- Job: holds the lower end of a coil spring that stands upright on a mower's chassis. The spring carries a corner of the floating shell and bends when the shell is bumped.
- Yearly need: 80,000.
- Datum: the flat deck is 0, on the spring's axis.
- Spring: 14 mm outside, 2 mm wire, so 10 mm inside. Its lower end sits at 2.5 and it is 24 long. It bends by up to 21° and must be pressed on by hand, with no further fastener.
- Boot: a rubber cuff, 24.6 mm inside and 4.5 high, starts at 2.5 and has to be held stretched, clear of the spring.
- Deck: two holes for 3.5 mm thread-forming screws, 22 mm each side of the axis.
- Pull along the axis: up to 27 N when the mower is lifted by its shell.
- Rain, dust and frost.

Pressing the spring on by hand calls for a plastic that gives and comes back, which acetal does. It also takes up little water.

- The spigot is 10.2 mm thick and 7 mm high, a light press in the 10 mm coil. Near its top a bead of 10.56 mm makes the coils open as they pass, then grips behind them. That it holds the 27 N pull is to be tested.
- That bead is an undercut in the mould. The spigot is therefore hollow, with a 5 mm bore from below: the bore's pin is to draw out first and the wall to give inward, so that the bead strips out with no slide round it.
- The bore is 9.5 mm long, right through the spigot's top; the deck closes it from below. The bead lies 1.8 to 2.2 mm under the top, so a bore that ended 2 mm under the top would stop level with it, and the solid end would prop the bead from inside and spoil the stripping.
- A ring, 26 mm outside and 22 inside, stretches the boot's cuff and leaves 4 mm round the spring.
- The 2.5 mm plate is a rounded diamond, long toward its two screws.

The model, in CadQuery:

```python
"""Post foot."""

import math
import cadquery as cq

DRAFT = 1
CLEAR = {2.2: 2.7, 2.9: 3.3, 3.5: 3.9, 4.2: 4.6, 3: 3.4, 4: 4.5, 5: 5.5}
POST_CAP_T = 2.5
POST_SCREW_Y = 22
POST_GRIP = 7
SIDES = (1, -1)


def tan(degrees):
    return math.tan(math.radians(degrees))


def turned(*points):
    """A half section (r, z), revolved about z."""
    return cq.Workplane("XZ").polyline(points).close().revolve(360, (0, 0, 0), (0, 1, 0))


GRIP = ((5.28, 0), (5.1, 0.8), (5.1, POST_GRIP - 2.8), (5.28, POST_GRIP - 2.2), (5.28, POST_GRIP - 1.8), (4.7, POST_GRIP))  # the spring's coils open over the bead, and grip
SPIGOT = [(r, POST_CAP_T + z) for r, z in GRIP]


def post_plate():
    end = POST_SCREW_Y + 12
    outline = (
        cq.Sketch()
        .polygon([(0, -end), (23, 0), (0, end), (-23, 0), (0, -end)])
        .vertices("<Y or >Y")
        .fillet(6)
        .reset()
        .vertices("<X or >X")
        .fillet(17)
        .reset()
    )
    return cq.Workplane("XY").placeSketch(outline).extrude(POST_CAP_T, taper=DRAFT)


def post_screws():
    return (
        cq.Workplane("XY")
        .pushPoints([(0, side * POST_SCREW_Y) for side in SIDES])
        .circle(CLEAR[3.5] / 2)
        .extrude(POST_CAP_T + 1)
    )


FOOT_BORE = cq.Workplane("XY").circle(5 / 2).extrude(POST_CAP_T + POST_GRIP + 1, taper=DRAFT)  # right through, so that the wall can give inward at the bead

rim = turned(
    (22 / 2 - 4 * tan(DRAFT), POST_CAP_T),
    (26 / 2, POST_CAP_T),
    (26 / 2 - 4 * tan(DRAFT), POST_CAP_T + 4),
    (22 / 2, POST_CAP_T + 4),
)
spigot = turned((0, POST_CAP_T), *SPIGOT, (0, POST_CAP_T + POST_GRIP))

result = post_plate().union(rim).cut(post_screws()).union(spigot).cut(FOOT_BORE)
```
